The foot of a bicycle shock absorber is bolted between two frame plates of a field robot. These spacers centre it there and let it swing.

What is fixed:
- gap between the plates: 34.9 mm
- shock eye: 12 mm bore, 24 mm wide, 20 mm outside, central in the gap
- bolt: M8 through both plates, tightened to 8 kN

What is wanted:
- the plates can be pulled up tight while the eye still turns by a few degrees
- the eye can't wander sideways by more than 0.5 mm
- 1.5 kN from the shock reaches the bolt without point contact
- low mass, and no red rust in the eye

The yearly need is 160 pieces.

A single sleeve with a shoulder at each end couldn't be put through the eye, so two equal pieces go in from opposite sides and meet in the middle. The bolt clamps plate, spacer, spacer, plate, and the eye is left out of the squeeze.

Each piece is 17.46 mm long, half the gap. Its spigot is 12.2 mm long against the eye's half width of 12 mm. That leaves 0.2 mm a side between the eye and the 17 mm shoulders: free to turn, but held in the middle. The spigot's 11.94 mm outside runs in the 12 mm bore, and 8.2 mm clears the bolt.

Turned 6061-T6 is light and doesn't rust. The shock's load is 1,500 / (12 x 24) = 5 MPa. The clamped faces in the middle have about 40 mm², so 8 kN makes 200 MPa, below the alloy's yield of about 275.

CAD program (build123d, mm):

```python
"""Lower shock spacer."""

from build123d import *

EDGE = 0.5
FINE_EDGE = 0.3
SEAT_D = 34.925
PIN_HOLE = 8.2
LINK_PIN_D = 12
SHOCK_EYE_W = 24
LOWER_SPACER = (0, [(LINK_PIN_D - 0.06, SHOCK_EYE_W / 2 + 0.2), (17, SEAT_D / 2)], [(PIN_HOLE, None)])


def stepped(start, steps, end, way, edge):
    """(radius, z) along a row of steps, with every corner that stands out broken. way: 1 outside, -1 in a bore."""
    points, z = [], start
    for k, (d, to) in enumerate(steps):
        to, r = end if to is None else to, d / 2
        before, after = (way * (d - steps[j][0]) / 2 if 0 <= j < len(steps) else edge for j in (k - 1, k + 1))
        before, after = min(before, edge), min(after, edge)
        points += [(r - way * before, z), (r, z + before)] if before > 0 else [(r, z)]
        points += [(r, to - after), (r - way * after, to)] if after > 0 else [(r, to)]
        z = to
    return points


def turned_outline(outline, edge=EDGE):
    """The outside and the bore of a turned piece, each from its lower end up."""
    start, outside, bore = outline
    end = outside[-1][1]
    return stepped(start, outside, end, 1, edge), stepped(start, bore, end, -1, edge) if bore else [(0, start), (0, end)]


def half_section(outline, edge=EDGE):
    outside, bore = turned_outline(outline, edge)
    with BuildSketch(Plane.XZ) as section:
        Polygon(*outside, *reversed(bore), align=None)
    return section.sketch


with BuildPart() as spacer:
    revolve(half_section(LOWER_SPACER, FINE_EDGE), Axis.Z)

result = spacer.part
```
